Needed: 240,000 pinions a year, to drive a drone's rotor gear from a small motor at 4.36 to 1, dry, at 25,000 to 31,000 rpm and up to 1.4 mN·m, or 2.3 mN·m for half a second when the rotor is blocked. The acetal gear has 48 teeth of module 0.3 and 20° with a profile shift of −0.35, runs on centres of 8.9 mm, and spans 0.8 to 3.3 mm above the motor's front face; it is lowered into mesh from above once the motor is in place. The motor's knurled shaft is 1 mm across, 1.07 mm over the knurl, and stands out 5 mm, through a bearing nose 3 mm wide and 0.5 mm high.

The ratio gives 11 teeth. At 20° so few teeth would be undercut at the root, so I shift the profile by +0.35. That matches the gear's −0.35 and keeps the centres normal, but for 0.05 mm added as backlash.

The tooth load is small: even 2.3 mN·m at 1.65 mm radius is only 1.4 N. Moulded PA6 carries that, runs quietly, and wears less against acetal than acetal on itself.

The bore is 0.99 mm, so the shaft's knurl bites into it and no glue is needed. About 0.9 mm of plastic remains between bore and tooth root.

The pinion is 3 mm long and sits 1 mm above the motor's face, which leaves 0.5 mm over the bearing nose for the gate's scar. It overlaps the gear by 2.3 mm. The upper tooth ends are bevelled, 0.33 mm deep at the tips, so the gear finds its gaps as it comes down.

CAD program (CadQuery, mm):

```python
"""Pinion. z = 0 is its lower end, 1 mm above the motor's front face."""

import math
import cadquery as cq

MODULE = 0.3
PINION_TEETH = 11
SHIFT = 0.35
PINION_THINNING = 0.01
MOTOR_SHAFT = 1.0
PINION_H = 3
TOOTH_LEAD_IN = 0.4


def polar(radius, angle):
    return radius * math.cos(math.radians(angle)), radius * math.sin(math.radians(angle))


def tooth_outline(teeth, shift, thinning):
    """An involute spur gear of 20 degrees, with a tooth on +x."""
    pressure, pitch = math.radians(20), MODULE * teeth / 2
    base, tip, root = pitch * math.cos(pressure), pitch + MODULE * (1 + shift), pitch - MODULE * (1.25 - shift)
    involute = lambda a: math.tan(a) - a
    at_pitch = (MODULE * (math.pi / 2 + 2 * shift * math.tan(pressure)) - thinning) / (2 * pitch)
    half = lambda r: math.degrees(at_pitch + involute(pressure) - involute(math.acos(min(1, base / r))))
    start, step = max(base, root), 360 / teeth
    middle = (2 * start + tip) / 3
    outline = cq.Workplane("XY").moveTo(*polar(root, -half(start)))
    for turn in (k * step for k in range(teeth)):
        if turn > 0:
            outline = outline.lineTo(*polar(root, turn - half(start)))
        if start > root:
            outline = outline.lineTo(*polar(start, turn - half(start)))
        outline = (
            outline.threePointArc(polar(middle, turn - half(middle)), polar(tip, turn - half(tip)))
            .lineTo(*polar(tip, turn + half(tip)))
            .threePointArc(polar(middle, turn + half(middle)), polar(start, turn + half(start)))
        )
        if start > root:
            outline = outline.lineTo(*polar(root, turn + half(start)))
    return outline.close()


def lead_in(teeth, shift, z, way):
    """What is bevelled off the teeth's ends at height z, so that they find the other gear's gaps. way points into the gear."""
    tip = MODULE * (teeth / 2 + 1 + shift) + 0.1
    return (
        cq.Workplane("XZ")
        .polyline([(tip - 2 * MODULE, z), (tip, z), (tip, z + way * TOOTH_LEAD_IN)])
        .close()
        .revolve(360, (0, 0), (0, 1))
    )


bore = cq.Workplane("XY").circle((MOTOR_SHAFT - 0.01) / 2).extrude(PINION_H)  # the motor's knurl bites into it
bore_mouth = cq.Workplane(obj=cq.Solid.makeCone((MOTOR_SHAFT + 0.25) / 2, (MOTOR_SHAFT - 0.01) / 2, 0.2))

pinion = (
    tooth_outline(PINION_TEETH, SHIFT, PINION_THINNING)
    .extrude(PINION_H)
    .cut(lead_in(PINION_TEETH, SHIFT, PINION_H, -1))
    .cut(bore)
    .cut(bore_mouth)
)

result = pinion
```
